Each side of a robot's wrist fork carries an open belt drive that needs a guard against fingers, dust and knocks in a college workshop.

Origin at the wrist axis on the fork's flat side, x toward the elbow, mm:
- The fork's side is an oval: radius 45.5 round x 0 and x 147.
- Four M4 threads, 9 deep, at x 83 and 145, 40.5 either side of the centre line.
- Belt and pulleys: 18 either side of the centre line, 20 high. Round x 0, other parts reach radius 39.5, up to 8 high.
- Cable connectors: 13 either side, 18 high, at x 136–184.
- Below 9 high, round-cornered ears reach 34.5 out at x 95–115 and 145–165, and a bracket 37 out at x 124–134.
- A flat panel is screwed outside with two M3 screws at x −30 and 177.
- Staff remove the guard to reach the belt.

Two per robot, 600 a year; one shape for both sides.

Knocks from trainees rule out a thin sheet lid, so the guard is a cast A356 shell that follows the fork's oval. It is symmetrical about its centre line, so one pattern serves both sides.

It stands 25 mm high with a 3.5 mm top, which leaves 1.5 mm over the pulleys. The side wall is 5 mm at the foot. The outside has 1.5° of draft and a 7 mm radius round the top edge, so that the wrist has no sharp rim; where the screws' counterbores cut it, their edges are rounded 0.5 mm.

The four screws lie close to the oval's edge, where the ears and bracket leave room. Bosses of 12 mm stand round them inside. Counterbores 16 mm deep sink the heads, leaving a 9 mm grip: an M4 × 16 screw then has 7 mm in the fork. The seat is milled after casting. The M3 threads go through the top wall.

The counterbores are open at the side. Closed ones reach 44.5 mm from the centre line and break out through the radius 3.4 mm below the top, which leaves four knife-edged lips on a skin about 1 mm thick. Lips cut back 3 mm still leave that skin as a weak spot for knocks. So the 8 mm cutter runs each counterbore out through the side at its full depth, and no skin is left. The edges of these slots are square, and are rounded 0.5 mm by hand. The screws' heads, 7 mm across, still lie 1.7 mm inside the guard's side.

The part in FreeCAD (millimetres):

```python
"""Belt cover. The wrist axis lies at x = -640 here, so x is the brief's x less 640; z = 0 is the fork's flat side."""

import math
import FreeCAD as App
import Part
from FreeCAD import Vector

Y = Vector(0, 1, 0)
Z = Vector(0, 0, 1)
J5_X = -640
CLEARANCE = {2: 2.4, 3: 3.4, 4: 4.5, 5: 5.5, 6: 6.6, 8: 9, 10: 11, 12: 13.5, 14: 15.5}
STOCK = 3
FORK_R = 46
FORK_REAR = -493
COVER_H, COVER_WALL, COVER_EDGE, COVER_SCREW_X, COVER_SCREW_Z, COVER_GRIP = 25, 3.5, 7, (-557, -495), 40.5, 9
PANEL_SCREW = 30


def belted(a, b, r):
    """The face that a belt round two circles encloses."""
    u = (b - a).normalize() * r
    side = Z.cross(u)
    return Part.Face(Part.Wire([
        Part.Arc(a + side, a - u, a - side).toShape(),
        Part.LineSegment(a - side, b - side).toShape(),
        Part.Arc(b - side, b + u, b + side).toShape(),
        Part.LineSegment(b + side, a + side).toShape(),
    ]))


def stadium(r, z):
    return belted(Vector(J5_X, 0, z), Vector(FORK_REAR, 0, z), r)


def tapered(r, bottom, top, edge, taper=1.5):
    """A stadium of radius r at z = 0 that narrows upwards, with its top edge rounded."""
    slope = math.tan(math.radians(taper))
    solid = Part.makeLoft([stadium(r - z * slope, z).OuterWire for z in (bottom, top)], True, True)
    return solid.makeFillet(edge, [e for e in solid.Edges if e.CenterOfMass.z > top - 0.01])


COVER_SINKS = [Vector(x, y, COVER_GRIP) for x in COVER_SCREW_X for y in (-COVER_SCREW_Z, COVER_SCREW_Z)]
COVER_SINK_D = 8
# Each counterbore is milled as a slot that runs out through the side, where a closed one would leave a thin skin. Its edges are rounded 0.5 by hand, which is not drawn
COVER_RUN_OUT = 8
PANEL_TAPS = [Vector(J5_X - PANEL_SCREW, 0, COVER_H), Vector(FORK_REAR + PANEL_SCREW, 0, COVER_H)]


def cover_room(past=1):
    room = tapered(FORK_R - 5, -past, COVER_H - COVER_WALL, 3)
    # The screw pillars widen from radius 6 at z = 0 to 6.6 at the top
    pillars = [Part.makeCone(6 - 0.6 * past / COVER_H, 6.6, COVER_H + past, Vector(p.x, p.y, -past)) for p in COVER_SINKS]
    return room.cut(pillars)


def cover_outside():
    return tapered(FORK_R, 0, COVER_H, COVER_EDGE)


cover = cover_outside().cut(cover_room())

tools = []
for p in COVER_SINKS:
    run_out = p + Y * math.copysign(COVER_RUN_OUT, p.y)
    tools.append(belted(p, run_out, COVER_SINK_D / 2).extrude(Z * (COVER_H - COVER_GRIP + STOCK)))
    tools.append(Part.makeCylinder(CLEARANCE[4] / 2, COVER_GRIP + 2, Vector(p.x, p.y, -1)))
for p in PANEL_TAPS:
    tools.append(Part.makeCylinder(3 / 2, COVER_WALL + 2, p - Z * (COVER_WALL + 1)))

result = cover.cut(tools).removeSplitter()
Part.show(result)
```
